A small servo's case is closed from below by this part, which also supports the circuit board. Millimetres from the middle of its underside.

- Must pass a 41 × 20.5 opening.
- Meets the case's lower face at height 3.8: inside 37.5 × 17.5, with corner posts of 2 radius round the screws.
- Four 1.7 screws on 35 × 15 enter from below, 100 N each. Heads 4.4 × 1.2 must not stand out; each has an O-ring, 1.5 × 0.7.
- Rubber gasket in the seam, 0.8 wide and 1.05 high when free.
- Board: underside at 2.1, x −15.2 to 17.9, 14.9 wide, with its corners cut away to 3.7 radius round the screws; its +x end needs support. Solder points reach down to 1.5.
- Motor at x −9.65, from 2.9 up: 15 across to height 4.2, 17 above. Two case ribs at x 12.2, below the seam from 6.1 to 8 off centre, end on the board at 2.9; a tongue on each, from 6.8 to 8, reaches down to 1.3.
- It must not be possible to fit it the wrong way round.
- Mud and rinsing; 50,000 a year.

The surest way to prevent wrong fitting is to make both ends alike. Board ledges, lips and gaps are therefore repeated at each end, though only one pair of ledges carries the board.

It is a shallow tray moulded in glass-filled nylon, with a 1.1 mm floor that leaves 0.4 mm under the solder points. The gasket groove ends 1.35 mm in from the edge, so the wall is 1.8 mm thick to leave the groove an inner side. At 0.8 mm deep, the groove squeezes the gasket by 24%.

Notches 1.3 mm deep sink the screw heads, and the floor steps up over them. Each O-ring sits in a 3.3 × 0.55 mm gland and is squeezed by 21%. The head bears on the ring of plastic outside it: 100 N on 6.7 mm² is 15 MPa. Six lips enter the case between its posts, with 8.4 mm gaps for the motor and the ribs.

The model, in build123d:

```python
"""Bottom cover. Alike at both ends, so that it fits either way round."""

import math
from build123d import *

LENGTH = 40
WIDTH = 20
CORNER_R = 1.0
Z_LOW_SEAM = 3.8
DRAFT = 0.5
EDGE_R = 0.4
LEAD_IN = 0.3
INSIDE_R = 0.4
WALL, BOTTOM_WALL, FLOOR = 1.25, 1.8, 1.1
SCREW_X, SCREW_Y = 17.5, 7.5
NOTCH_R, NOTCH_H = 2.3, 1.3
CLEAR_D = 1.9
POST_R = 2.0
LIP_T, LIP_H, LIP_PLAY, LIP_GAP = 0.9, 1.0, 0.1, 8.4
GROOVE_LAND = 0.37
GROOVE_H = 0.8
GROOVE_OPEN = 0.8
GROOVE_W = WALL + LIP_PLAY - GROOVE_LAND
HEAD_GLAND_D = 3.3
HEAD_GLAND_H = 0.55
HOBBED = (20, 0.4, 1, (1.75, 1.9), 0.045)
MOULDED = (25, 0.2, 0.92, (1.57, 1.6), 0.06)
STAGE_1 = (0.3, 10, 50, 1.0, HOBBED)  # gears: module, teeth of pinion and wheel; here they only give the motor's place
STAGE_4 = (0.7, 8, 23, 5.1, MOULDED)
OUT_X = 10.2
CENTRE_X = OUT_X - STAGE_4[0] * (STAGE_4[1] + STAGE_4[2]) / 2
MOTOR_X = CENTRE_X - STAGE_1[0] * (STAGE_1[1] + STAGE_1[2]) / 2
Z_DECK = 22
DECK_T = 1.1
Z_MOTOR = Z_DECK - DECK_T
MOTOR_L = 18
BOARD_T = 0.8
Z_BOARD = Z_MOTOR - MOTOR_L - BOARD_T
LEDGE_L, LEDGE_T, LEDGE_Y = 2, 0.9, 4.4
CORNERS = [(sx * SCREW_X, sy * SCREW_Y) for sx in (-1, 1) for sy in (-1, 1)]
UP = (Align.CENTER, Align.CENTER, Align.MIN)


def lean(height):
    """What a drafted face loses over that height."""
    return abs(height) * math.tan(math.radians(DRAFT))


def peg(plane, spots, d, height, mode=Mode.ADD):
    """Drafted round bosses or holes, d across on the plane; a negative height points down."""
    with Locations(*[plane.from_local_coords(spot) for spot in spots]):
        Cone(d / 2, d / 2 - lean(height), abs(height), rotation=(180 * (height < 0), 0, 0), align=UP, mode=mode)


def corner_blocks(radius):
    """The four corners of the case, each rounded about its screw."""
    with BuildSketch() as blocks:
        with GridLocations(2 * SCREW_X + WIDTH / 2, 2 * SCREW_Y + WIDTH / 2, 2, 2):
            RectangleRounded(WIDTH / 2 + 2 * radius, WIDTH / 2 + 2 * radius, radius)
    return blocks.sketch


def room_outline(plane, wall, post_r):
    """The inside of the walls, less the corner posts, with round inside corners."""
    with BuildSketch(plane) as outline:
        Rectangle(LENGTH - 2 * wall, WIDTH - 2 * wall)
        add(corner_blocks(post_r), mode=Mode.SUBTRACT)
        fillet([v for v in outline.vertices() if abs(v.X) > LENGTH / 2 - wall - 0.01 or abs(v.Y) > WIDTH / 2 - wall - 0.01], 1.5 * INSIDE_R)
    return outline.sketch


def seal_track(outward=0.0):
    """The area inside the seam gasket's centre line, which rounds each screw on its outer side."""
    with BuildSketch() as track:
        inset = GROOVE_LAND + GROOVE_W / 2 - outward
        RectangleRounded(LENGTH - 2 * inset, WIDTH - 2 * inset, WIDTH / 2 - SCREW_Y - inset)
    return track.sketch


def seal_groove(plane):
    """At the corners it opens into the screw holes, which lie inside the gasket."""
    with BuildSketch() as island:
        add(seal_track(-GROOVE_W / 2))
        add(corner_blocks(GROOVE_OPEN), mode=Mode.SUBTRACT)
    with BuildSketch(plane) as groove:
        add(seal_track(GROOVE_W / 2))
        add(island.sketch, mode=Mode.SUBTRACT)
    extrude(groove.sketch, amount=-GROOVE_H, mode=Mode.SUBTRACT)


rim, floor = Plane.XY.offset(Z_LOW_SEAM), Plane.XY.offset(FLOOR)
with BuildPart() as cover:
    with BuildSketch(rim):
        RectangleRounded(LENGTH, WIDTH, CORNER_R)
    extrude(amount=-Z_LOW_SEAM, taper=DRAFT)
    fillet(cover.edges().group_by(Axis.Z)[0], EDGE_R)
    with BuildSketch():
        add(corner_blocks(NOTCH_R))
    extrude(amount=NOTCH_H, mode=Mode.SUBTRACT)

    # The tray steps over the notches; two ledges carry the board's free end
    with BuildPart(mode=Mode.SUBTRACT) as tray:
        extrude(room_outline(floor, BOTTOM_WALL, NOTCH_R + FLOOR), amount=NOTCH_H)
        fillet(tray.edges().group_by(Axis.Z)[0], INSIDE_R)
        extrude(room_outline(floor.offset(NOTCH_H), BOTTOM_WALL, POST_R), amount=Z_LOW_SEAM - NOTCH_H - FLOOR)
    with BuildSketch(floor), GridLocations(LENGTH - 2 * BOTTOM_WALL - LEDGE_L + LEDGE_T, LEDGE_Y, 2, 2):
        SlotOverall(LEDGE_L + LEDGE_T, LEDGE_T)
    extrude(amount=Z_BOARD - FLOOR)
    seal_groove(rim)

    # Six lips, with gaps for the motor and the board's stays, locate it between the middle case's walls and posts
    x_post, y_lip = SCREW_X - POST_R - 2 * LIP_PLAY, WIDTH / 2 - WALL - LIP_PLAY - LIP_T / 2
    x_near, x_far = abs(MOTOR_X) - LIP_GAP / 2, abs(MOTOR_X) + LIP_GAP / 2
    with BuildSketch(floor):
        for start, end in ((-x_post, -x_far), (-x_near, x_near), (x_far, x_post)):
            with Locations(((start + end) / 2, -y_lip), ((start + end) / 2, y_lip)):
                RectangleRounded(end - start, LIP_T, INSIDE_R)
    extrude(amount=Z_LOW_SEAM + LIP_H - FLOOR)
    chamfer(cover.edges().group_by(Axis.Z)[-1], LEAD_IN)

    # Screw holes, each with a gland for its O-ring
    peg(rim, CORNERS, CLEAR_D + 0.04, NOTCH_H - Z_LOW_SEAM, Mode.SUBTRACT)
    peg(Plane.XY.offset(NOTCH_H), CORNERS, HEAD_GLAND_D, HEAD_GLAND_H, Mode.SUBTRACT)

result = cover.part
```
